A case lid hangs on two hinges in line and slides off sideways when open. One person must be able to hang it again, finding one hinge at a time. This is the pin that has to be found first.

Distances run along the pin from the outer face of its bracket:
- Bracket: two ears, 2 mm thick, with outer faces at 0 and 28 mm and 5.92 mm reamed holes. The pin must stay fast in both.
- Lid knuckle: 6.2 mm bore, from 28.3 to 48.3 mm. It turns and slides on the pin.
- The other hinge has the same bracket and knuckle. Its pin is full size up to 48 mm, with a 4 mm point beyond.
- Load: 120 N across the pin, at the knuckle.
- Rain and mud; 3,000 a year.

The pin has two jobs along its length, so it has two diameters. The first 28 mm is 6 mm thick and presses into the reamed ears. The rest is 5.8 mm: it passes through both ears without scraping and leaves 0.4 mm of play in the knuckle.

The thinner part runs to 53 mm, 5 mm further than the other pin, so this one is in its knuckle before the other arrives. A 4 mm point, tapered 15° a side to about 3.7 mm, forgives a poor aim. A 9.5 mm head, 2 mm thick, stops the pin against the outer ear.

It is cold-headed in 23MnB4 steel and zinc-plated against rust. The knuckle's middle is 10.3 mm beyond the bracket, so 120 N gives 120 × 10.3 ÷ 19.2 = 64 MPa in bending.

CAD program (FreeCAD, mm):

```python
"""Long hinge pin."""

import FreeCAD as App
import Part
from FreeCAD import Vector
from math import radians, tan

HINGE_PIN_D = 6
HINGE_W = 28
JOURNAL_D, POINT_L, POINT_ANGLE, PIN_LEAD = 5.8, 4, 15, 5  # one pin is longer, and enters its knuckle first
KNUCKLE_W = 20
lead = PIN_LEAD

seat, journal, end = HINGE_PIN_D / 2, JOURNAL_D / 2, HINGE_W + KNUCKLE_W + lead
head = Part.makeCylinder(4.75, 2, Vector(0, 0, -2))
pin = head.multiFuse([
    Part.makeCylinder(seat, HINGE_W),
    Part.makeCone(seat, journal, 0.3, Vector(0, 0, HINGE_W)),
    Part.makeCylinder(journal, end - HINGE_W - 0.3, Vector(0, 0, HINGE_W + 0.3)),
    Part.makeCone(journal, journal - POINT_L * tan(radians(POINT_ANGLE)), POINT_L, Vector(0, 0, end)),
]).removeSplitter()

result = pin
Part.show(result)
```
